- Closes the open front end of a horizontal rail beam in a welded robot frame and keeps dust out.
- The beam is an 80 mm square steel tube with 10 mm wall and 15 mm outer corner radius. Its other end is already welded shut against an upright.
- Datum: the tube's axis. After welding, a rail seat is milled along the tube's top, 39 mm above the axis, right out to the front end. Nothing of the cap may stand above it.
- No load beyond handling. The frame is painted afterwards.
- Needed: 600 a year, two per robot.

A flat plate is enough. I laser-cut it from 5 mm S235, which welds to the tube without care about heat.

It is 76 mm square with 13 mm corners, so it stands back 2 mm from the tube all round. That leaves a ledge for the weld. Its top edge also lies 38 mm above the axis, 1 mm below the rail seat, so the cutter that mills the seat passes over it.

The far end of the tube is shut, so this weld closes the last open end. A 6 mm hole in the middle lets the hot air out while the bead closes. Left open, it would let dust in, so I have it filled with a dab of sealant once the frame is painted.

The model, in CadQuery:

```python
"""Beam cap."""

import cadquery as cq

TUBE = 80
TUBE_R = 15
BEAM_CAP_T = 5

thickness = BEAM_CAP_T
hole = 6  # vent for the weld, filled with sealant after painting

result = (
    cq.Workplane("XY")
    .rect(TUBE - 4, TUBE - 4)
    .extrude(thickness)
    .edges("|Z")
    .fillet(TUBE_R - 2)
    .faces(">Z")
    .workplane()
    .hole(hole)
)
```
